An energy chain brings hoses and a cable to a moving carriage. This arm joins the chain's last bracket to the carriage. Datum: middle of the carriage's top, x along the travel, y to the rear, z up, in mm.

- **Support:** an upright plate with its free face at x −20, from y −25 to 25 and z 0 to 70. M4 threads at y 0 and −15, z 31 are 5 deep, with an air slide directly behind them. Two M5 screws with 9 mm washers stand on the same face at y 0, z 17 and 57.
- **Chain bracket:** 27 wide, standing on z 49, centred on y −85.5 and reaching to x −4. Two M3 screws at x −8.5, y −90.5 and −80.5 reach 4 below its sole. The chain arrives from −x.
- **Air hoses:** the air slide's two 4 mm hoses cross over the arm near y −38, at about z 52. The arm needs a hole there for a cable tie.

Chain and lines weigh about 0.08 kg. A crash stops the carriage at 260 m/s², so allow 0.08 × 260 = 21 N along x. Yearly need: 120.

The chain bracket sits 47 mm in front of the upright, so the arm is a web with a shelf at its end. Both are milled from one piece of 6061-T6, which leaves no joint between them.

The web is 5 mm thick and 17.5 mm high. Its lower edge at z 23.5 passes 2 mm above the lower M5 washer. It lies across all 50 mm of the upright, so when the chain pulls it away, the two M4 screws work on levers of 40 and 25 mm from the far edge.

The weakest section is at the 4.5 mm screw hole at y −15. There the crash bends the web with 21 × 70.5 / (13 × 5²/6) = 27 MPa, far below yield.

The 4 mm hole at y −38, z 36.5 takes the cable tie for the air hoses. The crash bends the web there with only 21 × 47.5 / (13.5 × 5²/6) = 18 MPa.

The shelf is 25 × 27 mm and carries the whole width of the chain bracket. At 5 mm thick it gives the M3 screws their 4 mm of thread. The web runs on under the shelf and is cut off at 45° where nothing needs it.

The part in build123d (millimetres):

```python
"""Chain arm."""

from build123d import *

LEFT = (-1, 0, 0)
HANGS = (Align.CENTER, Align.CENTER, Align.MAX)
CUT = Mode.SUBTRACT
SIDES = (-1, 1)
CLEARANCE = {1.6: 1.8, 2: 2.4, 3: 3.4, 4: 4.5, 5: 5.5, 6: 6.6}


def across(length, middle=0):
    return middle - length / 2, middle + length / 2


BASE_T = 10
BED_T = 9
BED_Z = BASE_T + BED_T
GUIDE_H = 10
CARRIAGE_T = 5
CARRIAGE_Z = BED_Z + GUIDE_H + CARRIAGE_T
LIFT_W = 50
UPRIGHT_X = -20
CHAIN_H = 15
CHAIN_W = 27
CHAIN_R = 36.5
CHAIN_Y = -85.5
CHAIN_Z = BASE_T + CHAIN_H / 2
TOW_X, TOW_Z = -26, CHAIN_Z + 2 * CHAIN_R  # last pin: x from the carriage's middle, z from the underside of the base plate
CHAIN_END_SCREWS = [(17.5, s * 5) for s in SIDES]
ARM_T, ARM_LOW, ARM_HIGH, ARM_SCREWS, ARM_TIE_HOLE, ARM_TIE_D = 5, 23.5, 41, [(0, 31), (-15, 31)], (-38, 36.5), 4
ARM_X, SHELF_H, SHELF_END, SHELF_CHAMFER = UPRIGHT_X - ARM_T, TOW_Z - CHAIN_H / 2 - CARRIAGE_Z, 0, 2
SHELF_FRONT, SHELF_BACK = across(CHAIN_W, CHAIN_Y)
ARM_FACE = [(LIFT_W / 2, ARM_LOW), (LIFT_W / 2, ARM_HIGH), (SHELF_BACK, ARM_HIGH, 3.5), (SHELF_BACK, SHELF_H), (SHELF_FRONT, SHELF_H),
            (SHELF_FRONT, SHELF_H - ARM_T), (SHELF_FRONT + SHELF_H - ARM_T - ARM_LOW, ARM_LOW)]
TOW_SCREWS = [(TOW_X + u, CHAIN_Y + v) for u, v in CHAIN_END_SCREWS]


def facing(way, place):
    """A location whose z points the given way."""
    return Plane(place, z_dir=way).location


def on_face(way, places):
    """Places on a face that looks the given way."""
    return Locations(*[facing(way, p) for p in places])


def on_top(z, places):
    return Locations(*[(x, y, z) for x, y in places])


def bore(d, depth):
    Cylinder(d / 2, depth, align=HANGS, mode=CUT)


def outline(*corners):
    """A closed outline in a sketch, whichever way round it is given, with the radii and chamfers of its corners."""
    points = [corner[:2] for corner in corners]
    area = sum(a[0] * b[1] - b[0] * a[1] for a, b in zip(points, points[1:] + points[:1]))
    Polygon(*(points if area > 0 else points[::-1]), align=None)
    for x, y, size in (corner for corner in corners if any(corner[2:])):
        (fillet if size > 0 else chamfer)(vertices().sort_by_distance((x, y, 0))[0], abs(size))


with BuildPart() as part:
    with BuildSketch(Plane.YZ.offset(ARM_X)):
        outline(*ARM_FACE)
    extrude(amount=ARM_T)
    with BuildSketch(Plane.XY.offset(SHELF_H)):
        outline((ARM_X, SHELF_FRONT), (SHELF_END, SHELF_FRONT, -SHELF_CHAMFER), (SHELF_END, SHELF_BACK, -SHELF_CHAMFER), (ARM_X, SHELF_BACK))
    extrude(amount=-ARM_T)
    with on_face(LEFT, [(ARM_X, y, z) for y, z in ARM_SCREWS]):
        bore(CLEARANCE[4], ARM_T)
    with on_face(LEFT, [(ARM_X, *ARM_TIE_HOLE)]):
        bore(ARM_TIE_D, ARM_T)
    with on_top(SHELF_H, TOW_SCREWS):
        bore(3, ARM_T)  # tapped through

result = part.part
```
